One side of a robot's wrist hangs on this pivot, and a drive shaft passes through it. Measure outward from the wrist's ear.

The ear has a flat face at 0 with a 40 mm bore. Six M4 threads lie on a 25 mm radius, at ±40°, ±96° and ±152°. A ball bearing, 60 x 78 x 10 mm, runs on the pivot from 7 to 17 mm; its outer ring slides in the forearm. Inside, a bearing of 10 x 26 x 12 mm carries the drive shaft from 1.5 to 13.5 mm and goes in from the ear's side. A pulley's 18 mm hub turns on that shaft beyond 14.5 mm, and its wide rim begins at 23 mm.

Loads: 500 N across the outer bearing and 470 N at the shaft's pinion, reversing. Grease inside. 400 a year.

Two bearings and a spigot have to share one axis. Spigot and inner bearing place the pinion, and an outer bearing off that axis would change the belt's tension as the wrist bends. I turn spigot, journal and bearing bore in one chucking and grind both bearing seats. C45 holds the press fits, even where only 1.25 mm of wall is left outside the screw heads. In a plain corner the wheel leaves a fillet, which can keep the bearings, with their 0.3 mm corners, off the shoulders. So each seat ends at its shoulder in a groove 2 mm wide and 0.2 mm deep; the journal's leaves 1.05 mm of wall outside the heads.

A 3 mm long, 40 mm spigot centres the part in the ear. The 60 mm journal runs out to 17 mm and ends at a 64 mm shoulder, 2 mm thick, which stops the inner ring. The bore is 26 mm for the shaft's bearing, then 22 mm: that shoulder holds the bearing and still lets the 18 mm hub turn with 2 mm to spare.

The outer face lies at 19 mm, 4 mm under the pulley's rim. An M4 cap head is 4 mm high and would touch, so the heads sink 7 mm into 7.5 mm counterbores.

The part in build123d (millimetres):

```python
"""Trunnion. Its axis is z, which points outward; the ear's face, the brief's 0, lies at z = 57."""

import math
from typing import NamedTuple
from build123d import *

FIT = 0.04  # comes off a spigot or shaft that slides into its bore
PRESS = 0.012
LEAD_IN = 0.5
CLEAR = {3: 3.4, 4: 4.5, 5: 5.5, 6: 6.6, 8: 9, 10: 11, 12: 13.5, 16: 18}
DRILL_POINT = 140


def point(axis, level, u=0, v=0):
    """A point by its level on an axis and its two other coordinates, in the order X, Y, Z."""
    return Vector(*{"X": (level, u, v), "Y": (u, level, v), "Z": (u, v, level)}[axis[-1]])


def way(side):
    return point(side, -1 if side[0] == "-" else 1)


def seat(side, level, u=0, v=0):
    """A place on a face that looks toward side, with its z out of the face and its x along u."""
    return Plane(point(side, level, u, v), point(side, 0, 1, 0), way(side)).location


def polar(radius, angle, about=(0, 0)):
    return about[0] + radius * math.cos(math.radians(angle)), about[1] + radius * math.sin(math.radians(angle))


def contour(steps, inside=False, chamfer=LEAD_IN):
    """(radius, z) along a row of steps (diameter, from, to), with a chamfer on each corner that stands out."""
    points, into = [], 1 if inside else -1
    for k, (diameter, start, end) in enumerate(steps):
        radius = diameter / 2
        for z, other, along in ((start, k - 1, 1), (end, k + 1, -1)):
            drop = (steps[other][0] / 2 - radius) * into if 0 <= other < len(steps) else 9
            size = min(chamfer, drop / 2, (end - start) / 3)
            points += [(radius + into * size, z), (radius, z + along * size)][::along] if size > 0.1 else [(radius, z)]
    return points


def section(outside, bores=(), chamfer=LEAD_IN):
    """Half the section of a round piece, on the XZ plane."""
    inner = contour(bores, True, chamfer) if bores else [(0, outside[0][1]), (0, outside[-1][2])]
    return Face(Wire.make_polygon([(radius, 0, z) for radius, z in contour(outside, False, chamfer) + inner[::-1]]))


def drilling(cut, spots, profile):
    """The profile (radius, height over the face) revolved at each spot."""
    sketch = Face(Wire.make_polygon([(0, 0, profile[0][1]), *((radius, 0, z) for radius, z in profile if radius), (0, 0, profile[-1][1])]))
    solid = Solid.revolve(sketch, 360, Axis.Z)
    return [solid.moved(seat(cut.side, cut.level, *spot)) for spot in spots]


def drill_tip(diameter):
    return diameter / 2 / math.tan(math.radians(DRILL_POINT / 2))


class Hole(NamedTuple):
    """Drilled holes, counterbored if head is given."""
    side: str
    level: float
    spots: list
    diameter: float
    depth: float
    head: float = 0
    sink: float = 0
    reamed: bool = False

    def solids(self):
        radius = self.diameter / 2
        mouth = [(self.head / 2, 0), (self.head / 2, -self.sink), (radius, -self.sink)] if self.head else [(radius, 0)]
        return drilling(self, self.spots, [*mouth, (radius, -self.depth), (0, -self.depth - drill_tip(self.diameter))])


def machine(cuts):
    """Takes the features off the part that is being built."""
    for cut in cuts:
        add(cut.solids(), mode=Mode.SUBTRACT, clean=False)


J5_BEARING, J5_BEARING_AT = (60, 78, 10), 64  # 6812
TRUNNION_SEAT, BEVEL_ROOM = 57, 40
TRUNNION_SCREWS = [polar(25, side * angle) for side in (1, -1) for angle in (40, 96, 152)]
CAP_FACE = 76  # the outer face of the trunnion
PINION_BEARING, PINION_BEARING_AT = (10, 26, 12), 58.5  # 3000, double row, for the overhung pinion
PINION_BEARING_END = PINION_BEARING_AT + PINION_BEARING[2]
J5_BEARING_END = J5_BEARING_AT + J5_BEARING[2]
RELIEF = (2, 0.2)  # width and depth of the groove in which a ground seat ends at its shoulder
TRUNNION_OUTSIDE = [(BEVEL_ROOM - FIT, TRUNNION_SEAT - 3, TRUNNION_SEAT), (J5_BEARING[0] + PRESS, TRUNNION_SEAT, J5_BEARING_END - RELIEF[0]),
                    (J5_BEARING[0] - 2 * RELIEF[1], J5_BEARING_END - RELIEF[0], J5_BEARING_END), (64, J5_BEARING_END, CAP_FACE)]
TRUNNION_BORES = [(30, TRUNNION_SEAT - 3, PINION_BEARING_AT), (PINION_BEARING[1] - PRESS, PINION_BEARING_AT, PINION_BEARING_END - RELIEF[0]),
                  (PINION_BEARING[1] + 2 * RELIEF[1], PINION_BEARING_END - RELIEF[0], PINION_BEARING_END), (22, PINION_BEARING_END, CAP_FACE)]
TRUNNION_SINK = 7
TRUNNION_CUTS = [Hole("+Z", CAP_FACE, TRUNNION_SCREWS, CLEAR[4], CAP_FACE - TRUNNION_SEAT, 7.5, TRUNNION_SINK)]
outside = TRUNNION_OUTSIDE
bores = TRUNNION_BORES
cuts = TRUNNION_CUTS
chamfer = LEAD_IN

with BuildPart() as piece:
    revolve(section(outside, bores, chamfer), Axis.Z)
    machine(cuts)

result = piece.part
```
